- Closes a battery module's steel tray, and is what the user pulls to draw out the 17.7 kg module.
- Datum: x from the centre, y from the lid's own front face, z from the UPS floor.
- Tray: outer faces x ±94, y 1.6 and 498.4; top edges z 74.4. Both parts are painted.
- M3 nuts behind the tray's walls at z 68.5: front x ±45; left y 85, 250, 415; right y 125, 250, 375.
- Sponge pads, 4 mm thick, sit between the lid and the batteries, whose tops are at z 72.2. They should be squeezed by about a third.
- The UPS bay is clear to x ±97 and z 80, so nothing may stick out at the sides.
- Pull: 200 N forwards, by hand. A bezel stands at y −22. A connector fills x −65 to −7 up to z 39.
- Yearly need: 2,000.

The grip has to be strong but shallow, so I fold it from the front flange of the same blank. It steps 13 mm forward above the connector, and its lip turns down to z 49. This leaves 13.4 mm to the tray for fingertips. With the pull at the lip's lower edge, 19.5 mm below the screws, the stress over the 90 mm width less a screw hole is 200 x 19.5 / (84.8 x 1.2² / 6) = 192 MPa. S235 yields at 235 MPa; the sharp corners at the root will give a little.

Laser and press brake suit the volume. The flanges are 11.5 mm deep and leave 0.4 mm to the tray for paint and bending scatter. The underside lies at z 74.8, which squeezes the sponge to 2.6 mm.

Only 1.4 mm is free at each side, so the screws are countersunk. Small 5 mm heads allow a sink 0.8 mm deep, two thirds of the 1.2 mm sheet. Holes of 3.6 mm clear the threads, but the sunk heads centre themselves and leave little room for scatter.

The model, in CadQuery:

```python
"""Lid."""

import cadquery as cq

LENGTH = 500
HEIGHT = 76
T, BEND_R = 1.2, 1.2                        # sheet, inside radius of every bend
BEND = BEND_R + T
PLAY = 0.4                                  # lid to tray, for two powder coats and the scatter of the bends
RELIEF, RELIEF_R = 1, 0.8                   # corner reliefs beside the bends
SIDE_X = 94                                 # outside of the side walls
LID_X, FLANGE_H, FLANGE_Y = SIDE_X + PLAY + T, 11.5, 4.6
LID_END_X = LID_X - BEND - RELIEF
PULL_X, PULL_Z, PULL_OUT, PULL_CHAMFER = (-32, 58), (49, 59), 13, 2
SCREW_Z, M3_CLEAR = 68.5, 3.6               # ISO 273 coarse holes
SINK_D = 5.2
FRONT_SCREWS, LEFT_SCREWS, RIGHT_SCREWS = (-45, 45), (85, 250, 415), (125, 250, 375)

edge, step = HEIGHT - FLANGE_H, PULL_Z[1] - T


def channel(plane, origin, x, length):
    """The flat with a flange folded down on either side, x from the middle to the outside."""
    return (
        cq.Workplane(plane, origin=origin)
        .moveTo(-x, edge)
        .lineTo(-x, HEIGHT - BEND)
        .tangentArcPoint((BEND, BEND))
        .lineTo(x - BEND, HEIGHT)
        .tangentArcPoint((BEND, -BEND))
        .lineTo(x, edge)
        .lineTo(x - T, edge)
        .lineTo(x - T, HEIGHT - BEND)
        .tangentArcPoint((-BEND_R, BEND_R))
        .lineTo(BEND - x, HEIGHT - T)
        .tangentArcPoint((-BEND_R, -BEND_R))
        .lineTo(T - x, edge)
        .close()
        .extrude(length)
    )


sides = channel("XZ", (0, LENGTH - FLANGE_Y, 0), LID_X, LENGTH - 2 * FLANGE_Y)
ends = channel("YZ", (-LID_END_X, LENGTH / 2, 0), LENGTH / 2, 2 * LID_END_X)

# corner reliefs
lid = sides.union(ends).edges("|Z").edges(">Z").fillet(RELIEF_R)

# pull tab
pull = (
    cq.Workplane("YZ", origin=(PULL_X[0], 0, 0))
    .moveTo(0, edge)
    .lineTo(0, PULL_Z[1] + BEND_R)
    .tangentArcPoint((-BEND_R, -BEND_R))
    .lineTo(BEND - PULL_OUT, PULL_Z[1])
    .tangentArcPoint((-BEND, -BEND))
    .lineTo(-PULL_OUT, PULL_Z[0])
    .lineTo(T - PULL_OUT, PULL_Z[0])
    .lineTo(T - PULL_OUT, step - BEND_R)
    .tangentArcPoint((BEND_R, BEND_R))
    .lineTo(T - BEND, step)
    .tangentArcPoint((BEND, BEND))
    .lineTo(T, edge)
    .close()
    .extrude(PULL_X[1] - PULL_X[0])
    .faces("<Z").edges("|Y").chamfer(PULL_CHAMFER)
)
lid = lid.union(pull)

# lid screws, sunk from the outside
for seat, points in (
    (cq.Workplane("XZ"), [(x, SCREW_Z) for x in FRONT_SCREWS]),
    (cq.Workplane("ZY", origin=(-LID_X, 0, 0)), [(SCREW_Z, y) for y in LEFT_SCREWS]),
    (cq.Workplane("YZ", origin=(LID_X, 0, 0)), [(y, SCREW_Z) for y in RIGHT_SCREWS]),
):
    lid = lid.copyWorkplane(seat).pushPoints(points).cskHole(M3_CLEAR, SINK_D, 90, depth=T)

result = lid
```
